- Finger-turned dial that sets the grind on a coffee grinder. One turn moves the burr 1 mm; a step should be under 0.1 mm.
- Datum: lower face of its threaded steel insert, z = 0. The insert is 13 mm across and 8 mm high, with a groove 11.6 mm across from z = 3 to z = 5.
- The crank's plastic cover lies below, its top at z = 0.5. The dial must not rub on it.
- A lock drops in from above onto the insert's top. It has nine teeth at 30° pitch, 25 mm across the tips and 20.2 mm at the roots, each 4.2 mm wide at the root and 2 mm at the tip. It has a pointer tab at z = 14.
- Locked, the dial must resist 0.5 N m.
- Beans are poured past it into a bowl 73 mm wide, so keep it under 50 mm across.
- Damp fingers. 50,000 a year.

Twelve notches match the lock's 30° pitch and give 1 / 12 = 0.083 mm a step. They follow the teeth with 0.2 mm of clearance, so the lock drops in easily. Their floor lies 0.3 mm below the insert's top, so the lock seats on steel.

A diameter of 45 mm gives the fingers leverage and leaves 14 mm round it for beans, except where the arm crosses. The top is at 10.8 mm, below the pointer tab. The skirt ends at z = 1, which is 0.5 mm clear of the crank's cover.

The dial is ABS, moulded over the insert, whose groove holds it endwise. It is cored from below to keep the walls thin and even. Twenty-four vee grooves, 0.4 mm deep, run over the edge and down the side. They mark every step and half step, and give damp fingers a grip.

The model, in CadQuery:

```python
"""Dial."""

from math import radians, tan
import cadquery as cq

WALL, DRAFT, PLAY = 2, 0.5, 0.1
THREAD_D = 8
DIAL_D, DIAL_EDGE, RECESS_D = 45, 1.2, 29
STEPS, TICKS, TICK_L, TICK_DEPTH = 12, 24, 2, 0.4
LOCK_D = 25
LOCK_ROOT_D = 20.2
TOOTH_W = 4.2
TOOTH_TIP = 2
DIAL_H = 10.8
RECESS_DEPTH = 1
INSERT_D, INSERT_H, INSERT_PROUD, GROOVE_D, GROOVE_W, EDGE_BREAK = 13, 8, 1, 11.6, 2, 0.3


def lean(height, angle=DRAFT):
    return height * tan(radians(angle))


def profile(*corners):
    """A closed outline; a corner's third number rounds it."""
    points = [corner[:2] for corner in corners]
    sketch = cq.Sketch().polygon(points + points[:1])
    for x, y, radius in (corner for corner in corners if len(corner) == 3):
        sketch = sketch.vertices(cq.selectors.NearestToPointSelector((x, y, 0))).fillet(radius).reset()
    return sketch


def turned(sketch):
    """An outline in XZ, revolved about the z axis."""
    return cq.Workplane("XZ").placeSketch(sketch).revolve(360, (0, 0, 0), (0, 1, 0))


def lock_teeth(play, z, height):
    """A ring of rounded teeth."""
    root, tip, base, land = LOCK_ROOT_D / 2, LOCK_D / 2 + play, TOOTH_W / 2 + play, TOOTH_TIP / 2 + play
    outline = profile((root - 0.5, -base), (tip, -land, land), (tip, land, land), (root - 0.5, base))
    tooth = cq.Workplane("XY", origin=(0, 0, z)).placeSketch(outline).extrude(height).val()
    teeth = cq.Workplane("XY").polarArray(0, 0, 360, STEPS).eachpoint(lambda loc: tooth.moved(loc))
    return cq.Workplane("XY", origin=(0, 0, z)).circle(root + play).extrude(height).union(teeth)


def make_dial_insert():
    bore, outside, low, high = THREAD_D / 2, INSERT_D / 2, (INSERT_H - GROOVE_W) / 2, (INSERT_H + GROOVE_W) / 2
    # knurled on the upper land; the mould shuts on the lower
    return turned(profile((bore, 0), (outside - EDGE_BREAK, 0), (outside, EDGE_BREAK), (outside, low), (GROOVE_D / 2, low), (GROOVE_D / 2, high),
                          (outside, high), (outside, INSERT_H - EDGE_BREAK), (outside - EDGE_BREAK, INSERT_H), (bore, INSERT_H)))


foot, recess, hub = DIAL_D / 2, RECESS_D / 2, INSERT_D / 2 + WALL
edge, floor, under = foot - lean(DIAL_H, 1.5), DIAL_H - RECESS_DEPTH, INSERT_H - WALL

# a vee that runs over the edge and down the side as a grip
path = cq.Wire.makePolygon([
    cq.Vector(edge - TICK_L, 0, DIAL_H),
    cq.Vector(edge, 0, DIAL_H),
    cq.Vector(foot, 0, INSERT_PROUD - 0.5),
]).fillet(DIAL_EDGE)
tick = (
    cq.Workplane("YZ", origin=(edge - TICK_L, 0, 0))
    .polyline([(0, DIAL_H - TICK_DEPTH), (2 * TICK_DEPTH, DIAL_H + TICK_DEPTH), (-2 * TICK_DEPTH, DIAL_H + TICK_DEPTH)])
    .close()
    .sweep(cq.Workplane(obj=path))
    .val()
)
ticks = cq.Workplane("XY").polarArray(0, 0, 360, TICKS).eachpoint(lambda loc: tick.moved(loc))

dial = (
    turned(profile((0, INSERT_PROUD), (hub, INSERT_PROUD), (hub + 0.1, under, 0.5), (recess + 0.5, under, 1.5),
                   (recess + 0.6, DIAL_H - WALL, 0.5), (edge - WALL, DIAL_H - WALL, 0.5), (foot - WALL, INSERT_PROUD), (foot, INSERT_PROUD),
                   (edge, DIAL_H, DIAL_EDGE), (recess, DIAL_H), (recess - 0.4, floor), (0, floor)))
    .cut(lock_teeth(2 * PLAY, INSERT_H - EDGE_BREAK, DIAL_H))
    .cut(ticks)
    .cut(cq.Workplane("XY").circle(GROOVE_D / 2).extrude(DIAL_H))
    .cut(make_dial_insert())
)

result = dial
```
